Floor plate for a welded bench cabinet of up to 25 kg with a drawer inside. x is measured from the centre line, y from the front face.
- Lies on the side walls' floor flanges, which are flat from x = ±150 to ±191.8.
- Fits between a front frame (rear face y = 1.5) and a rear frame (front face y = 329.3). Both have notches 20.2 x 1.5 at x = ±100.
- A bulkhead stands on it at y = 290.6, with tabs 20 x 1.2 at x = ±100.
- Four feet, M4, at x = ±172, y = 20 and 312, carry 61 N each.
- Drawer carriers are held by M4 threads at x = ±175, y = 60 and 230. Leaning on the open drawer can lift a rear one with about 64 N.
- About 5 l/s of cooling air enters through it, and 30 ml of spilt buffer must drain. A baffle covers x = ±112, y = 52 to 94.
- Yearly need: 250.

Everything here meets the plate in one plane, so it stays flat: 1.5 mm DC01 steel, laser cut, then powder coated after welding.

Two 20 mm tabs at each end enter the frames' notches, and two slots take the bulkhead's tabs. The parts therefore locate each other for welding. The long edges stop at x = ±191.5, 0.3 mm before the side walls' bends begin, so the plate sits flat on the flanges.

Feet and drawer carriers are both fixed above those flanges, where the steel is 1.5 + 1.2 mm thick. An M4 thread cut in 1.5 mm would have only two turns, so the holes are sized for pressed-in parts: 5.4 mm for the feet's nuts, 4 mm for the carriers' studs.

One slot of 200 x 12 mm at y = 70 serves air and drainage. At 5 l/s the air passes at 0.005 / 0.0024 = 2.1 m/s. The baffle reaches 12 mm past the slot at both ends.

The model, in OpenSCAD:

```openscad
// Base.

$fn = 96;

sheet = 1.2;
plate = 1.5;
clinch4 = 5.4;
tab_w = 20;  // base, bulkhead, deck and frames slot together for welding
tab_slot = [20.2, 1.5];
tabs = [-100, 100];
half = 203;
depth = 332;
bulkhead_y = 290;
rear_y = depth - sheet;
feet = [for (x = [-172, 172], y = [20, depth - 20]) [x, y]];
vent_w = 200;
vent_h = 12;
intake_y = 70;  // room air: slot in the base, light box, bulkhead vent, rear bay, exhaust fan; the slot also drains the floor
slide_y = 145;
carrier_studs = [-85, 85];
stud_x = 175;

module holes(d, places) {
    for (p = places)
        translate(p) circle(d = d);
}

module rounded_slot(length, width, radius) {
    offset(r = radius)
        square([length - 2 * radius, width - 2 * radius], center = true);
}

module tab_slots(level) {
    for (x = tabs)
        translate([x, level]) square(tab_slot, center = true);
}

linear_extrude(height = plate)
    difference() {
        union() {
            translate([-(half - 11.5), plate])
                square([2 * (half - 11.5), rear_y - 2 * plate]);
            for (x = tabs)
                translate([x - tab_w / 2, 0]) square([tab_w, rear_y]);
        }
        tab_slots(bulkhead_y + sheet / 2);
        translate([0, intake_y]) rounded_slot(vent_w, vent_h, 2);
        holes(clinch4, feet);
        holes(4, [for (x = [-stud_x, stud_x], y = carrier_studs) [x, slide_y + y]]);
    }
```
